Datum: floor under the body's centre; z up, nose toward -y; mm.
- Upper shell of a cargo drone's body, lifted off at every battery change.
- Stands above a hull rim at z 466, 674 wide, tail at y 648. Its skin runs 2.1 outside the hull's. A rubber gasket on the rim, from y -290 back to the tail, rises to z 478 and presses on the shell's inside; a rubber strip does the same behind the hood's seam, out to x ±172.
- M5 threads wait in both sides at y ±105, z 493.
- In front it ends at a fixed hood, along a seam from (0, -556, 592) to (±216, -443, 592), and at the side windows.
- Air scoops need openings at x ±118 to ±179, y -446 to -125; antennas of 5.9 diameter pass at (±280, -40, 638).
- Inside: batteries to z 563 over x ±261, y ±121, their plugs to x ±305 at z 491; a controller to z 591 at (0, -385); a receiver of 72 diameter to z 553 at (0, 440).
- Propellers of 645 radius turn about (±848.5, ±848.5) at z 500; keep 30 clear.
- Light rain; 100 a year; little money for tools.

This is a large, lightly loaded shell that people handle often. At 100 a year an injection mould of this size doesn't pay, so I form it from PC-ABS sheet over a raised tool, to a 2 mm skin. The body is widest at the rim and never widens above it, up to a crown at z 727, so the shell lifts off its tool without undercuts.

The propellers set the plan. A rectangular body would put its corners in their path; the rounded outline leaves about 50 mm at the closest point. The lower edge is at z 468, 2 mm above the hull's rim, so the two don't rub; from y -290 back, the gasket behind the gap keeps the rain out. Ahead of that the gap is open as far as the windows, and so is the hood's seam beyond x ±172, so rain gets in at both front corners. Gasket and strip must be cut longer and run on to the windows.

The lower edge, the front edge and both scoop openings are routed after forming, because the sheet runs on past them and a formed edge would not be accurate enough for a visible seam. Four 5.5 mm holes, square to the surface, take the M5 screws, and two 6 mm holes let the antennas through.

The part in build123d (millimetres):

```python
"""Cover."""

import functools
import math
from build123d import *

POD_ROWS = [(238, 205, 545, 4), (239, 238, 580, 4), (266, 258, 610, 3.8), (335, 288, 634, 3.1), (410, 322, 645, 2.52), (452, 339, 650, 2.4), (482, 339, 650, 2.4),
            (560, 335, 606, 2.35), (612, 308, 524, 2.3), (654, 250, 420, 2.3), (682, 177, 322, 2.4), (706, 146, 250, 2.5), (723, 85, 140, 2.3), (727, 20, 35, 2)]
SKIN = 2
COVER_RIM = 468
HOOD_SEAM = [(0, -556, 592, 0), (83, -553, 588, 220), (147, -529, 584, 130), (194, -486, 584, 120), (216, -443, 592, 100)]  # x, y, z, radius
COVER_SIDE = [(236, -364, 12), (268, -341, 80), (298, -305, 10.5), (291, -374, 0), (289, -440, 0)]  # round the window, in plan
SCOOP = [(118, -446, 8), (140, -440, 20), (163, -372, 200), (177, -257, 400), (179, -125, 8), (118, -125, 8)]
FIN_Y = -40
FIN_HOLE_X = 280
FIN_HOLE_Z = 638
FIN_HOLE_D = 6
COVER_SCREW_Y, COVER_SCREW_Z = 105, 493
CLEAR = {3: 3.4, 4: 4.5, 5: 5.5, 6: 6.6, 8: 9}


def outline(corners):
    """A face from corners (x, y, radius)."""
    if sum(a[0] * b[1] - b[0] * a[1] for a, b in zip(corners, [*corners[1:], corners[0]])) < 0:
        corners = corners[::-1]
    points, ends, edges = [Vector(*c[:2]) for c in corners], [], []
    for before, corner, after, (_, _, *radius) in zip([points[-1], *points], points, [*points[1:], points[0]], corners):
        back, on = (before - corner).normalized(), (after - corner).normalized()
        setback = sum(radius) / math.tan(math.radians(back.get_angle(on)) / 2)
        ends.append((corner + back * setback, corner + on * setback, -back))
    for (start, end, way), (following, _, _) in zip(ends, [*ends[1:], ends[0]]):
        if (end - start).length > 1e-6:
            edges.append(Edge.make_tangent_arc(start, way, end))
        if (following - end).length > 1e-6:
            edges.append(Edge.make_line(end, following))
    return Face(Wire(edges))


def both_sides(half):
    """The corners of a whole outline from those of its right half; corners on the centre line drop out."""
    half = [c for c in half if c[0]]
    return half + [(-c[0], *c[1:]) for c in reversed(half)]


def prism(sketch, plane, start, end):
    """The sketch, drawn on the plane and carried from start to end along its normal."""
    return Solid.extrude(plane.offset(start) * sketch.faces()[0], plane.z_dir * (end - start))


def room(x=(-800, 800), y=(-800, 800), z=(0, 800)):
    return Solid.make_box(x[1] - x[0], y[1] - y[0], z[1] - z[0], Plane((x[0], y[0], z[0])))


def pod_ring(z, half_x, half_y, fullness, count=32):
    """Points round one level of the pod, from the tail."""
    ways = [(-math.sin(2 * math.pi * k / count), math.cos(2 * math.pi * k / count)) for k in range(count)]
    reach = [(abs(a) ** fullness + abs(b) ** fullness) ** (-1 / fullness) for a, b in ways]
    return [Vector(half_x * r * a, half_y * r * b, z) for (a, b), r in zip(ways, reach)]


@functools.cache
def pod(inset):
    """The pod as one smooth solid, its surface set in by the same amount everywhere."""
    rows = POD_ROWS
    for _ in range(2):  # round the corners between the rows
        cut = [tuple(u + (v - u) * t for u, v in zip(a, b)) for a, b in zip(rows, rows[1:]) for t in (0.25, 0.75)]
        rows = [rows[0], *cut[1:-1], rows[-1]]
    rings, levels = [pod_ring(*row) for row in rows], []
    for i, ring in enumerate(rings):
        points = []
        for k, point in enumerate(ring):
            out = Vector(0, 0, 1 if i else -1)
            if 0 < i < len(rings) - 1:
                up = (rings[i + 1][k] - point).normalized() + (point - rings[i - 1][k]).normalized()
                out = (ring[(k + 1) % len(ring)] - ring[k - 1]).cross(up).normalized()
            points.append(point - out * inset)
        levels.append(Wire([Edge.make_spline(points, periodic=True, parameters=list(range(len(ring) + 1)))]))
    return Solid.make_loft(levels)


@functools.cache
def layer(outer, inner):
    return pod(outer) - pod(inner)


@functools.cache
def cover_screw(side, y):
    """Where a cover screw meets the cover, square to it."""
    point, normal = max(pod(0).faces().sort_by(SortBy.AREA)[-1].find_intersection_points(Axis((0, side * y, COVER_SCREW_Z), (1, 0, 0))), key=lambda hit: hit[0].X)
    return Rot(0, 0, 90 - 90 * side) * Plane(point, z_dir=normal * math.copysign(1, normal.X)).location


COVER_SCREWS = [(side, y) for side in (1, -1) for y in (-COVER_SCREW_Y, COVER_SCREW_Y)]


def cover_front():
    """In plan, what the cover leaves to the hood and the windows."""
    return outline(both_sides([(x, y, r) for x, y, _, r in HOOD_SEAM] + COVER_SIDE + [(COVER_SIDE[-1][0], -700, 0)]))


def scoop_plan(side=1):
    return outline([(side * x, y, r) for x, y, r in SCOOP])


with BuildPart() as cover:
    add(layer(0, SKIN) & room(z=(COVER_RIM, 800)))
    add([prism(plan, Plane.XY, 0, 800) for plan in (cover_front(), scoop_plan(1), scoop_plan(-1))], mode=Mode.SUBTRACT)
    with Locations((FIN_HOLE_X, FIN_Y, FIN_HOLE_Z), (-FIN_HOLE_X, FIN_Y, FIN_HOLE_Z)):
        Hole(FIN_HOLE_D / 2, 40)
    with Locations(*[cover_screw(*screw) for screw in COVER_SCREWS]):
        Hole(CLEAR[5] / 2, 5)

result = cover.part
```
